The ring asked for here joins a rover's tyre to the rotor of the motor inside it. All positions are from the tyre's mid-plane, outward positive. The tyre is made for a 100 mm seat; its own bore is 96 mm and its base is 59 mm wide when free. The rotor's magnet ring is 87.9 mm in diameter and reaches from -19 to 19 mm; it runs 0.5 mm from the stator. An outer cover closes the wheel at 29 mm, with a spigot 87.9 mm across and 3 mm long, a 108 mm flange and six M3 screws on a 94 mm circle. An inner cover has its seat at -31 mm, a 71.9 mm spigot, an 88 mm flange and six M3 screws on an 80 mm circle. Both covers hold the bearings. The wheel sees 9 N m, blows of 2 kN, and mud. Make 100 a year.

With only 0.5 mm between magnets and stator, both covers' seats must be concentric. I turn the rim from 6061 tube and cut both seats in one chucking.

The tyre stretches 4 % onto the 100 mm seat. A 108 mm flange holds its inner side at -29 mm, and the outer cover closes the other side at 29 mm. The 59 mm base is thus squeezed to 58, and the tyre can go on before the cover. A smooth seat wouldn't be enough for the torque: stretch and squeeze press the rubber on with roughly 500 N, which in the wet, at a friction of 0.2, holds 500 x 0.2 x 0.05 = 5 N m of the 9. So the seat is knurled from -18 to 18 mm, clear of the outer cover's screw holes, with grooves along the axle at 1 mm pitch and 0.4 mm deep. They drain the water and their edges bite, so I reckon with a friction of 0.6 there, as for rubber on wet concrete. About 200 of the 500 N come from the squeeze, and bear on the smooth flanges. The knurl bears 36/58 of the stretch's 300 N, 190 N, and smooth metal the other 310 N: (190 x 0.6 + 310 x 0.2) x 0.05 = 8.8 N m. That is just short of the 9, so the tyre is also bonded to the knurl, with a polyurethane adhesive that is still wet as the tyre slides on. Over the knurl's 11300 mm2, the whole 9 N m asks only 0.016 N/mm2 of it. A worn tyre must be cut off. I roll it before the bores are finished, into a band turned to 99.7 mm, from which the ridges rise to 100.

The 88 mm bore takes the magnet ring with adhesive, against a shoulder at -19 mm that sets its place. This leaves a 6 mm wall, just enough for M3 threads 9 mm deep with 1.5 mm of metal on either side.

At the inner end a lip, 6 mm thick with a 72 mm bore, centres the inner cover and takes its screws in through threads. An 89 mm recess sinks that cover's flange. The rim is anodised.

The model, in CadQuery:

```python
"""Rim."""

import math
import cadquery as cq

RIM_D, RIM_BORE, RIM_FLANGE_D, BEAD_Z = 100, 88, 108, 29
RIM_BACK, LIP_BACK, LIP_FRONT, LIP_BORE = -35, -31, -25, 72
COVER_SCREWS, OUTER_PCD, INNER_PCD = 6, 94, 80
MAGNET_Z = (-19, 19)
KNURL_Z, KNURL_PITCH, KNURL_DEPTH = 18, 1, 0.4  # keeps the tyre from slipping round the rim


def chamfered(points):
    """Replaces each (r, z, chamfer) by the two ends of that chamfer."""
    out = []
    for k, p in enumerate(points):
        if len(p) == 2:
            out.append(p)
            continue
        for q in (points[k - 1], points[(k + 1) % len(points)]):
            share = p[2] / math.dist(p[:2], q[:2])
            out.append((p[0] + (q[0] - p[0]) * share, p[1] + (q[1] - p[1]) * share))
    return out


def ring(d, count, start=0):
    return [(d / 2 * math.cos(a), d / 2 * math.sin(a)) for k in range(count) for a in [math.radians(start + 360 * k / count)]]


def holes(points, d, z, depth):
    """Round holes from height z, to be cut away."""
    return cq.Workplane("XY", origin=(0, 0, z)).pushPoints(points).circle(d / 2).extrude(depth)


RIM_OUTSIDE = [(RIM_FLANGE_D / 2, RIM_BACK, 1.5), (RIM_FLANGE_D / 2, -BEAD_Z, 0.3), (RIM_D / 2, -BEAD_Z), (RIM_D / 2, BEAD_Z, 0.5)]
RIM_INSIDE = [
    (RIM_BORE / 2, BEAD_Z, 0.5), (RIM_BORE / 2, MAGNET_Z[0]), (42, MAGNET_Z[0]), (42, LIP_FRONT), (LIP_BORE / 2, LIP_FRONT),
    (LIP_BORE / 2, LIP_BACK, 0.5), (44.5, LIP_BACK), (44.5, RIM_BACK, 0.5),
]
OUTER_THREAD_DEPTH, OUTER_HOLE_DEPTH = 9, 11


def knurl_grooves():
    """The knurl's grooves, with 45 deg flanks and a narrow land between them."""
    count, root_d = round(math.pi * RIM_D / KNURL_PITCH), RIM_D - 2 * KNURL_DEPTH
    crests, roots = ring(root_d + KNURL_PITCH, count), ring(root_d, count, 180 / count)
    return (
        cq.Workplane("XY", origin=(0, 0, -KNURL_Z))
        .circle(RIM_D / 2 + 1)
        .polyline([p for pair in zip(crests, roots) for p in pair])
        .close()
        .extrude(2 * KNURL_Z)
    )


rim = (
    cq.Workplane("XZ")
    .polyline(chamfered(RIM_OUTSIDE + RIM_INSIDE))
    .close()
    .revolve(360, (0, 0, 0), (0, 1, 0))
    .cut(holes(ring(OUTER_PCD, COVER_SCREWS), 3, BEAD_Z, -OUTER_THREAD_DEPTH))
    .cut(holes(ring(OUTER_PCD, COVER_SCREWS), 2.5, BEAD_Z, -OUTER_HOLE_DEPTH))
    .cut(holes(ring(INNER_PCD, COVER_SCREWS), 3, LIP_BACK, LIP_FRONT - LIP_BACK))
    .cut(knurl_grooves())
)

result = rim
```
